A small gear motor turns an oil valve's rotor in a prosthetic knee, and this coupling joins the two without pushing the rotor sideways. It sits on a thrust bearing inside an 8 mm bore; heights are from that bearing's face. The motor's 3 mm shaft ends at 3.5 mm and has a flat 1 mm from its axis over the last 3.4 mm. The rotor's underside lies at 3.5 mm too, with a slot 2 mm wide and 2 mm deep right across it. The stalled motor gives 0.035 Nm, and oil at 11 bar pushes the shaft along its axis with about 8 N. Everything runs in clean hydraulic oil. Each knee has two valves, so 400 are needed a year.

The rotor fits its bore closely, and the motor shaft will never be exactly in line with it. A rigid joint would press the rotor against the wall, so I drive it with a loose tongue. It is 1.9 mm wide in the 2 mm slot and 1.8 mm high, so it doesn't touch the slot's floor. The cost is about 1.5° of lost motion.

The body is 7.5 mm across and clears the bore by 0.25 mm all round. The 3 mm hole goes right through and leaves the tongue as two prongs. At 0.035 Nm each prong carries only about 6 N, so free-cutting 303 stainless is strong enough without hardening. An M2 set screw from the side, at half the body's height, bears on the shaft's flat. The part is turned and drilled, then its tongue is milled.

The model, in CadQuery:

```python
"""Valve dog."""

import cadquery as cq

DRIVE_D = 3
DOG_D = 7.5
DOG_T = 3.5
TONGUE_W = 1.9
TONGUE_H = 1.8

dog = (
    cq.Workplane("XY")
    .circle(DOG_D / 2)
    .extrude(DOG_T + TONGUE_H)
    .faces(">Z")
    .workplane()
    .rarray(TONGUE_W + DOG_D, 1, 2, 1)
    .rect(DOG_D, 2 * DOG_D)
    .cutBlind(-TONGUE_H)
    .faces(">Z")
    .workplane(origin=(0, 0, 0))
    .hole(DRIVE_D)
)

# tapped cross hole, from the rim into the drive bore
screw_hole = cq.Workplane("XZ", origin=(0, 4, DOG_T / 2)).circle(2 / 2).extrude(3.4)

result = dog.cut(screw_hole)
```
